The pinch button shuts a silicone hose, 3 mm outside with 1 mm bore, by pressing it onto the flat top of a valve cap. The hose must never slip out sideways, and it has to run free when the valve is open.

Use the cap's top face as datum. A 9.3 mm hole goes down through the cap, its upper edge rounded to 1 mm. In it, a steel plunger pulls you down by 2 mm. Its face lies 5 mm below the datum when open and 7 mm when shut, and has an M4 thread, 11 deep. When shut, the hose's two walls should be squeezed by 15 %.

The pull reaches 30 N, once or twice for each test tube. Users touch the top, and buffer may drip on it. 600 a year.

Two walls of 1 mm, squeezed by 15 %, leave a gap of 1.7 mm when shut and so 3.7 mm when open, which frees the 3 mm hose. That puts the head's underside 8.7 mm above the plunger's face.

Acetal slides well on the hose and shrugs off buffer, and the shape is turned from rod. The stem is 9 mm, for the cap's hole.

The hose is threaded through an eye drilled across the stem just below the head. So it cannot escape, and it is pinched on both sides of the stem, which keeps the pull central. The eye is 5.5 mm across, so the 3 mm hose passes it freely.

The head is 14 mm across, domed on top. Its lower rim is rounded to 1 mm so as not to cut the hose. An M4 thread, 9.5 mm long with its relief, goes into the plunger. At the 3 mm relief 30 N gives 4 MPa.

The part in FreeCAD (millimetres):

```python
"""Pinch button. Its origin is the underside of the head, which pinches the hose on both sides of the stem."""

import math

import FreeCAD as App
import Part
from FreeCAD import Vector

BREAK = 0.5
PLUNGER_TAP = (4, 11, 3.3, 13.5)
CAP_H = 10
BUTTON_D = 14
BUTTON_H = 5.5
BUTTON_R = 4
POLE_NECK = (16, 5)
STROKE = 2
BUTTON_STEM_D = 9
BUTTON_EYE_D, BUTTON_EYE_ROOF = 5.5, 0.1  # the hose is threaded through the stem, and has room there to spread
PINCH_GAP, PINCH_R = 1.7, 1  # the plunger seats when the hose's two walls are squeezed by 15 %, between rounded edges

BUTTON_GAP = PINCH_GAP + STROKE
BUTTON_NECK = CAP_H - POLE_NECK[1] + BUTTON_GAP
BUTTON_EYE = Vector(0, -BUTTON_D / 2, -BUTTON_EYE_ROOF - BUTTON_EYE_D / 2)
BUTTON_THREAD, BUTTON_RELIEF = 9.5, (3, 1.5)

r, stem, end = BUTTON_D / 2, BUTTON_STEM_D / 2, -BUTTON_NECK - BUTTON_THREAD
major, minor, relief = PLUNGER_TAP[0] / 2, BUTTON_RELIEF[0] / 2, -BUTTON_NECK - BUTTON_RELIEF[1]

points = [(r - BUTTON_R, BUTTON_H), (0, BUTTON_H), (0, end), (major - BREAK, end), (major, end + BREAK), (major, relief),
          (minor, relief), (minor, -BUTTON_NECK), (stem, -BUTTON_NECK), (stem, 0), (r - PINCH_R, 0)]
outline = Part.makePolygon([Vector(x, 0, z) for x, z in points])

c = math.sqrt(0.5)
pinch_edge = Part.Arc(Vector(r - PINCH_R, 0, 0),
                      Vector(r - PINCH_R + PINCH_R * c, 0, PINCH_R - PINCH_R * c),
                      Vector(r, 0, PINCH_R)).toShape()
side = Part.LineSegment(Vector(r, 0, PINCH_R), Vector(r, 0, BUTTON_H - BUTTON_R)).toShape()
top_edge = Part.Arc(Vector(r, 0, BUTTON_H - BUTTON_R),
                    Vector(r - BUTTON_R + BUTTON_R * c, 0, BUTTON_H - BUTTON_R + BUTTON_R * c),
                    Vector(r - BUTTON_R, 0, BUTTON_H)).toShape()

section = Part.Face(Part.Wire(outline.Edges + [pinch_edge, side, top_edge]))
part = section.revolve(Vector(0, 0, 0), Vector(0, 0, 1), 360)
part = part.cut(Part.makeCylinder(BUTTON_EYE_D / 2, BUTTON_D, BUTTON_EYE, Vector(0, 1, 0)))

result = part
Part.show(result)
```
